A folding propeller blade pivots on an upright steel pin, 9.96 mm across. Its carbon root, 12 mm thick, sits in a 17 mm gap between two aluminium plates, with one of these washers below it and one above.

A spring on the pin squeezes the stack with about 540 N. The blade should then turn by hand against roughly 2 N m, and stay where it is put. It must do so dry, in rain and from -10 to 40 °C, without wearing the carbon.

In flight the blade lifts with 177 N about 400 mm from the pin, and the washers help to hold that moment. The nearest obstacle is a flat wall 17.5 mm from the pin's axis. We need 1,600 a year.

Acetal slides on carbon and aluminium without grease and takes up little water, so its thickness holds in rain. It is turned from bar and faced to h8, because two washers and the root have to fill the 17 mm gap: (17 - 12) / 2 = 2.5 mm each.

The outside is 30 mm, clear of the wall by 2.5 mm. With a 10.5 mm bore the mean friction radius is about 10.9 mm. At a friction coefficient of 0.2, two faces give 2 x 0.2 x 540 x 0.0109 = 2.4 N m, near the feel asked for.

The size also suits the flight load. If the washers took the whole 71 N m, the pressure at their rim would be about 27 MPa, which acetal bears. The bore is loose on the pin, so the blade's outward pull never reaches the plastic.

The part in FreeCAD (millimetres):

```python
"""Blade washer, the same below and above the root. Faced to h8 in thickness, as the blade's root is: two washers and the root fill the 17 mm gap between the plates."""

import FreeCAD as App
import Part
from FreeCAD import Vector

WASHER_BORE = 10.5
WASHER_D = 30
WASHER_T = 2.5


def turned(*points):
    """A piece of revolution about z from its half section (radius, z)."""
    corners = [Vector(r, 0, z) for r, z in points]
    section = Part.Face(Part.makePolygon(corners + corners[:1]))
    return section.revolve(Vector(0, 0, 0), Vector(0, 0, 1), 360)


bore = WASHER_BORE
outside = WASHER_D
low = 0
high = WASHER_T

result = turned((bore / 2, low), (outside / 2, low), (outside / 2, high), (bore / 2, high))
Part.show(result)
```
